- Covers a robot's belly and lets a red 8 x 8 LED display show through, with no open holes for pupils to poke.
- Datum: middle of the body's underside, front toward −y, z up, mm.
- Slides down into the body's grooves from z 36.5 to 2: 50 wide at the front face (y −37), 0.6 straight, then 45° outward by 1.4 a side, 2.4 thick in all.
- Display block: 32 x 32 x 7, centred at x 0, z 19.25, lit face forward. Its circuit board starts 3 behind the block and is backed by the body.
- The display must not shift sideways when the robot is shaken.
- White; 200 a year; storage to 50 °C.

A closed face that still shows the LEDs means a thin skin. I leave 0.8 mm of white PETG in front of the display and keep the full 2.4 mm elsewhere. It is printed solid with the face on the bed, because a sparse infill would show as a pattern in the light.

The display drops into a pocket 32.4 mm square, 0.2 mm clear a side. The panel alone would hold only 1.6 mm of the block's depth, so a frame continues the pocket to 6 mm behind the front face. That stops 1.8 mm short of the block's back and well clear of the circuit board. The pocket's mouth is chamfered 0.3 mm to lead the block in. Nothing is screwed or glued, since the body backs the display's board.

The part in FreeCAD (millimetres):

```python
"""Belly panel."""

import FreeCAD as App
import Part
from FreeCAD import Vector

PLAY = 0.2
DEPTH = 74
RIB = 1.2
FRONT = -DEPTH / 2
PANEL_W, PANEL_T = 50, 2.4
PANEL_LOW = 2
PANEL_SEAM = 36.5
PANEL_LAND, DOVETAIL = 0.6, 1.4  # the panel's edges run in dovetail grooves
WINDOW_T = 0.8  # skin that the matrix shines through
MATRIX = 32
MATRIX_T = 7
MATRIX_Z = (PANEL_LOW + PANEL_SEAM) / 2


def block(xs, ys, zs):
    """A box between two values on each axis."""
    return Part.makeBox(xs[1] - xs[0], ys[1] - ys[0], zs[1] - zs[0], Vector(xs[0], ys[0], zs[0]))


def about(middle, size):
    return middle - size / 2, middle + size / 2


def panel_section(z):
    """The panel's section."""
    half = PANEL_W / 2
    side = [(half, FRONT), (half, FRONT + PANEL_LAND),
            (half + DOVETAIL, FRONT + PANEL_LAND + DOVETAIL), (half + DOVETAIL, FRONT + PANEL_T)]
    points = [Vector(x, y, z) for x, y in side + [(-x, y) for x, y in reversed(side)]]
    return Part.Face(Part.makePolygon(points + points[:1]))


pocket = MATRIX + 2 * PLAY
panel = panel_section(PANEL_LOW).extrude(Vector(0, 0, PANEL_SEAM - PANEL_LOW))
front_edges = [e for e in panel.Edges
               if abs(e.CenterOfMass.y - FRONT) < 0.01 and abs(e.CenterOfMass.x) < 0.01]
panel = panel.makeChamfer(0.3, front_edges)
panel = panel.fuse(block(about(0, pocket + 2 * RIB), (FRONT + PANEL_T, FRONT + MATRIX_T - 1), (PANEL_LOW, PANEL_SEAM)))  # frame round the matrix
panel = panel.removeSplitter()
panel = panel.cut(block(about(0, pocket), (FRONT + WINDOW_T, FRONT + MATRIX_T), about(MATRIX_Z, pocket)))
mouth_edges = [e for e in panel.Edges
               if abs(e.CenterOfMass.y - (FRONT + MATRIX_T - 1)) < 0.01
               and abs(e.CenterOfMass.x) < pocket / 2 + 0.01
               and abs(e.CenterOfMass.z - MATRIX_Z) < pocket / 2 + 0.01]
panel = panel.makeChamfer(0.3, mouth_edges)

result = panel
Part.show(result)
```
